This part joins a rover's wheel drive to its suspension leg. Take the axle's axis and the part's mid-plane as datum. The drive's case is 66 mm round and continues on both sides, from faces 16 mm either side of the mid-plane. Each neighbour enters with a spigot of 51.96 mm, 6 mm long, carrying an O-ring, and a 43 mm motor passes between. Four M4 screws run through the whole case on a 59 mm circle, at 45° to the leg.

The leg is a 22 mm aluminium tube, radial in the mid-plane, ending 35 mm from the axis. It has 4.2 mm holes 10 and 22 mm from that end, facing the wheel. The wheel puts up to 221 N on the axle, 131 mm outboard of the mid-plane, and 14 N m of drive torque. Dust and showers. Twelve a year.

The part has to seal a case and hold a tube at right angles to it, so I mill both seats in one block of 6061-T6. Twelve a year would not repay a casting pattern.

The eye is 66 mm round and 32 mm thick, with a plain 52 mm bore right through for both spigots and their O-rings. The screw holes are 4.5 mm and leave 1.25 mm of metal on either side, which is thin, but no thread loads it.

The tube goes 30 mm deep into a 22.2 mm socket, for a 0.1 mm line of epoxy. The wheel's offset twists it with at most 221 N x 131 mm = 29 N m; over the glued area of 2,070 mm² that is 1.3 MPa of shear. Two M4 peg screws, 45 and 57 mm from the axis, reach the tube's holes and hold its angle while the glue sets. The socket is 30 mm square with its long edges rounded to 10 mm, and keeps 3.9 mm of wall at its thinnest.

The model, in OpenSCAD:

```openscad
// Motor collar.

$fn = 96;
eps = 0.01;

CHAMFER = 0.5;  // lead-in on seats, spigots and shaft ends
CLEAR_M4 = 4.5;  // clearance hole
SOCKET_BORE = 22.2;  // the tubes are bonded in with a 0.1 line of epoxy
SOCKET_DEPTH = 30;
SOCKET_W = 30;
EYE_T = 32;
SOCKET_SCREWS = [10, 22];
SCREW_D = 4;
BLEND = 6;  // inside corners
EDGE_R = 10;  // rounding of the sockets
EDGE_PILOT = 6;  // its cutter's pilot
EDGE_LAND = 0.2;  // the land it leaves
COLLAR_REACH = 65;
CASE_D = 66;
CASE_BORE = 52;
CASE_PCD = 59;

EDGE_OFF = (SOCKET_W + EDGE_PILOT) / 2 + EDGE_LAND;
EDGE_TIP = SOCKET_W / 2 - EDGE_R + EDGE_LAND;
EDGE_TOP = EDGE_R + EDGE_PILOT / 2;

// Where the rounding of a socket runs out, short of the eye.
function edge_start(eye) =
    round(10 * sqrt(pow(eye / 2 + EDGE_TOP + 0.5, 2) - pow(EDGE_OFF, 2))) / 10;

// A square socket, blended into a round eye.
module socket_outline(eye, reach) {
    blend_y = SOCKET_W / 2 + BLEND;
    blend_x = sqrt(pow(eye / 2 + BLEND, 2) - pow(blend_y, 2));

    translate([0, -SOCKET_W / 2]) square([reach, SOCKET_W]);
    difference() {
        polygon([[0, 0], [blend_x, -blend_y], [blend_x, blend_y]]);
        for (side = [-1, 1])
            translate([blend_x, side * blend_y]) circle(BLEND);
    }
}

module edge_profile() {
    difference() {
        square([EDGE_TOP, EDGE_R]);
        translate([EDGE_TOP, 0]) circle(EDGE_R);
    }
}

// What rounding one edge of a socket takes away, with its run-out.
module edge_rounding() {
    rotate([90, 0, 90])
        linear_extrude(SOCKET_DEPTH + 5) {
            edge_profile();
            mirror([1, 0]) edge_profile();
        }
    rotate_extrude() edge_profile();
}

// Rounds the four long edges of the socket.
module round_edges(eye) {
    for (side = [-1, 1], face = [-1, 1])
        translate([edge_start(eye), side * EDGE_OFF, face * EDGE_TIP])
            rotate([face > 0 ? 0 : 180, 0, 0])
                edge_rounding();
}

// A tube socket with its lead-in, and two M4 in the wall of its upper face.
module bore_socket(reach) {
    r = SOCKET_BORE / 2;
    rotate([0, 90, 0])
        rotate_extrude()
            polygon([
                [0, reach - SOCKET_DEPTH],
                [r, reach - SOCKET_DEPTH],
                [r, reach - CHAMFER],
                [r + CHAMFER, reach],
                [r + CHAMFER, reach + eps],
                [0, reach + eps]
            ]);
    for (at = SOCKET_SCREWS)
        translate([reach - SOCKET_DEPTH + at, 0, 0])
            cylinder(d = SCREW_D, h = EYE_T);
}

// A seat in a block's eye, with a lead-in at each open end.
module bore_eye(d) {
    r = d / 2;
    end = EYE_T / 2;
    rotate_extrude($fn = 192)
        polygon([
            [0, -end - eps],
            [r + CHAMFER, -end - eps],
            [r + CHAMFER, -end],
            [r, -end + CHAMFER],
            [r, end - CHAMFER],
            [r + CHAMFER, end],
            [r + CHAMFER, end + eps],
            [0, end + eps]
        ]);
}

module case_holes() {
    for (k = [0:3])
        rotate([0, 0, 45 + 90 * k])
            translate([CASE_PCD / 2, 0, 0])
                cylinder(d = CLEAR_M4, h = 2 * EYE_T, center = true);
}

module collar() {
    difference() {
        union() {
            linear_extrude(SOCKET_W, center = true)
                socket_outline(CASE_D, COLLAR_REACH);
            cylinder(d = CASE_D, h = EYE_T, center = true, $fn = 192);
        }
        round_edges(CASE_D);
        bore_eye(CASE_BORE);
        bore_socket(COLLAR_REACH);
        case_holes();
    }
}

collar();
```
